Each impeller of a coolant pump has blades between a driven disc and a lower cover with the inlet. This brief is for the cover. Depths run down from the blades' lower edges.

- Impeller diameter 64 mm, 3,420 rpm. Up to 80 L/min enters round a 20 mm shaft sleeve.
- A floating seal ring of 35.6 mm bore lies at 3.3 to 4.8 mm depth. The cover must run in it with 0.2 mm of radial play.
- The ring's fixed retainer has a 40 mm hole, and its top is at 2.2 mm depth. Nothing may touch it.
- Six blades start 20 mm from the axis. Each has two tongues, 3 x 1 mm, at radii of 28.4 and 23.8 mm, the inner one 17.8° further anticlockwise from above. They stand at 30.3° and 28.5° to the tangent.
- The cover is carried by the blades alone. The joints can be reached only from outside.
- Gritty water-based coolant, 0 to 80 °C. Quantity: 30,000 a year.

Inlet neck and cover are one piece, drawn from 0.6 mm stainless 304. A separate neck would need a joint that runs true within the seal ring's 0.2 mm.

The neck is 35.2 mm across outside and reaches 5.6 mm down, past the ring. It stays straight beside the whole ring, so the gap is even. Inside it is 34 mm; round the 20 mm sleeve that leaves 594 mm², and 80 L/min enters at 1,333 / 5.94 = 224 cm/s.

A radius of 3 mm inside turns the liquid outward. It ends 20 mm from the axis, where the blades begin, so their edges lie on flat sheet. From there the cover runs flat to 64 mm, and its underside passes 1.6 mm above the fixed retainer.

Twelve slots, 3.2 x 1.2 mm, take the tongues with 0.1 mm of play on each side and are welded from below. They hold the blades in place and at their angle during welding. They don't centre the cover: their play lets it lie 0.1 mm off, half of the seal ring's 0.2 mm, and the tongues' play in the disc adds to that. So a fixture must hold the neck true to the disc's bore until the welds are done.

The model, in build123d:

```python
"""Impeller shroud, the brief's cover. Z runs up from the neck's lower end; the blades' lower edges, from which the brief counts depths, lie at Z = 5.6."""

from math import acos, atan2, cos, degrees, radians, sin, sqrt
from build123d import *

IMPELLER_D = 64
NECK_D = 35.2
SHROUD_T = 0.6
SHROUD_Z = 5
BLADES = 6
BLADE_T = 1
BLADE_ARC = (21, 31, 25, 30)
TONGUE_L, TONGUE_PLAY, TONGUES_AT = 3, 0.2, (0.25, 0.7)  # the blades' tongues, the play of their slots, and their places along the arc from its outer end
BLADE_Z = SHROUD_Z + SHROUD_T


def polar(r, angle):
    return r * cos(radians(angle)), r * sin(radians(angle))


def outline(points, plane=Plane.XZ):
    """A face through the points; a third number rounds that corner."""
    shape = Face(Wire.make_polygon([p[:2] for p in points]))
    for x, y, r in (p for p in points if len(p) == 3):
        shape = shape.fillet_2d(r, [shape.vertices().sort_by_distance((x, y, 0))[0]])
    return plane * (shape if shape.normal_at().Z > 0 else -shape)


def turn_at(a, b, c):
    """Degrees by which the line a, b, c turns left at b."""
    return (degrees(atan2(c[1] - b[1], c[0] - b[0]) - atan2(b[1] - a[1], b[0] - a[0])) + 180) % 360 - 180


def beside(line, t):
    """The other face of a sheet, t to the left of the line."""
    other = []
    for k, p in enumerate(line):
        a, b = (line[k - 1], p) if k else line[:2]
        turn = turn_at(a, p, line[k + 1]) if 0 < k < len(line) - 1 else 0
        dx, dy = polar(t / cos(radians(turn / 2)), degrees(atan2(b[1] - a[1], b[0] - a[0])) + 90 + turn / 2)
        other.append((p[0] + dx, p[1] + dy, *(r - t if turn > 0 else r + t for r in p[2:])))
    return other


def sheet(line, t, plane=Plane.XZ):
    return outline(line + beside(line, t)[::-1], plane)


SHROUD_LINE = [(NECK_D / 2, 0), (NECK_D / 2, SHROUD_Z, 2.4), (IMPELLER_D / 2, SHROUD_Z)]


def swept_back(r1, r2, angle1, angle2):
    """The one arc that crosses both radii at these angles: its radius, its centre's distance from the axis, the angle of its outer end seen from that centre, and its sweep."""
    radius = (r2**2 - r1**2) / (2 * (r2 * cos(radians(angle2)) - r1 * cos(radians(angle1))))
    centre = sqrt(r1**2 + radius**2 - 2 * r1 * radius * cos(radians(angle1)))
    start, end = (degrees(acos((r**2 - centre**2 - radius**2) / (2 * centre * radius))) for r in (r1, r2))
    return radius, centre, end, start - end


def strip_places(arc, count, z):
    _, centre, first, _ = swept_back(*arc)
    return [Rot(Z=360 / count * k) * Pos(centre, 0, z) * Rot(Z=first) for k in range(count)]


def tongue_slots(arc, count):
    radius, _, _, sweep = swept_back(*arc)
    with BuildSketch() as slots:
        with Locations(*[place * Rot(Z=at * sweep) * Pos(radius, 0) for place in strip_places(arc, count, 0) for at in TONGUES_AT]):
            Rectangle(BLADE_T + TONGUE_PLAY, TONGUE_L + TONGUE_PLAY)
    return slots.sketch


with BuildPart() as shroud:
    revolve(sheet(SHROUD_LINE, SHROUD_T))
    extrude(tongue_slots(BLADE_ARC, BLADES), BLADE_Z, mode=Mode.SUBTRACT)

result = shroud.part
```
